A guitar weighing 4.4 kg hangs by one end of its strap from a knob on its tail. Allow three times the weight for a jerk, so 130 N, square to the knob's axis. The strap end is leather about 3 mm thick with a slit that is pushed over the knob by hand and must not slip off. The knob stands on a flat bright metal hook, 28 mm wide, and is clamped there by a 3.5 mm countersunk wood screw with a 7 mm head, which also keeps the hook in place. Nothing may snag clothing, and sweat must not spoil it. Yearly need: 1,500.

A small round part at this volume is turned from bar, so it is free-cutting brass C360, tumbled and chromed against sweat.

It is 11 mm long. The head is 13 mm across and the waist 8 mm, so the slit has to stretch to come off. The straight part of the waist is 2.5 mm long with a flare at each end, and 3 mm leather settles between the flares.

The base is 11 mm across. The strap pulls about 4.75 mm out from the hook, and the knob tips on the base's edge, so a jerk adds 130 × 4.75 / 5.5 = 112 N to the screw's tension, which is little for a 3.5 mm screw.

The hole is 4 mm with a 90° countersink 7.2 mm wide. The screw's head sinks just below the end face and can't catch on clothing, and the head's rim is bevelled by half a millimetre.

The part in CadQuery (millimetres):

```python
"""Strap button."""

import cadquery as cq

BUTTON_H = 11
BUTTON_SINK = 7.2
BUTTON = [(6, BUTTON_H), (6.5, BUTTON_H - 0.5), (6.5, 9), (4, 6), (4, 3.5), (5.5, 2), (5.5, 0)]
CLEAR = {2.2: 2.4, 3: 3.2, 3.5: 4}

button = (
    cq.Workplane("XZ")
    .polyline([(0, BUTTON_H), *BUTTON, (0, 0)])
    .close()
    .revolve(360, (0, 0, 0), (0, 1, 0))
    .faces(">Z")
    .workplane(origin=(0, 0, BUTTON_H))
    .cskHole(CLEAR[3.5], BUTTON_SINK, 90)
)

result = button
```
